Dry nitrogen can be fed to the motor's room of our vacuum pump through a G1/8 port. The pumps leave us with nothing connected there, so the port needs a closure that the user can take out and keep.

The thread is 9.73 mm with a pitch of 0.907, cut 8 mm deep from a flat face. That face is the floor of a round pocket 19 mm across. A 10 x 2 mm O-ring seals on it and should be squeezed by 20 to 28%. Inside the pressure is about 10 mbar, outside it is room air at 5 to 40 C, and the metal round the port runs somewhat warmer. No gas may be trapped on the vacuum side. Allow for 2,000 a year.

The load is slight: room air pushes the closure inward with at most 0.1 x π x 7² = 15 N. A moulded plug in PPS-GF40 is therefore strong enough, and at 2,000 a year it saves turning and threading each one.

The O-ring sits in a groove 1.5 mm deep under the head, which squeezes its 2 mm cord by 25%. Outside the groove the head lands on the port's face and sets that squeeze.

The stem is 7 mm long, so it cannot reach the end of the 8 mm thread before the head lands. It is cored from its tip, which leaves 2.3 to 2.5 mm of wall to the thread's crest. The core is open to the pump, so it traps no gas, and it ends under 4 mm of solid head.

The head is 18 mm across, to enter the 19 mm pocket. Six shallow hollows in its rim give the fingers a hold; they widen outward so that the mould can release them.

CAD program (OpenSCAD, mm):

```openscad
// Purge plug.

$fn = 96;

G18 = 9.73;
G18_L = 7;
PLUG_GROOVE = 1.5;
PLUG_R = 9;
PLUG_H = 5.5;
eps = 0.01;

// A cored G1/8 stem, and the O-ring's groove under a head of radius r and height h.
function plug_stem(r, h) = [
    [r - 0.8, h], [r - 0.15, h - 0.7], [r, 0],
    [7.6, 0], [7.5, PLUG_GROOVE], [G18 / 2, PLUG_GROOVE],
    [G18 / 2, -G18_L + 0.7], [G18 / 2 - 0.7, -G18_L],
    [2.6, -G18_L], [2.3, h - 4], [0, h - 4]
];

// A tapered finger scallop, run on past both faces of the head at the same slope.
module scallop() {
    slope = (5.3 - 5) / PLUG_H;
    translate([0, 0, -eps])
        cylinder(r1 = 5 - slope * eps, r2 = 5.3 + slope * eps, h = PLUG_H + 2 * eps);
}

difference() {
    rotate_extrude()
        polygon(concat([[0, PLUG_H]], plug_stem(PLUG_R, PLUG_H)));
    for (a = [0 : 60 : 300])
        rotate([0, 0, a])
            translate([PLUG_R + 4.6, 0, 0])
                scallop();
}
```
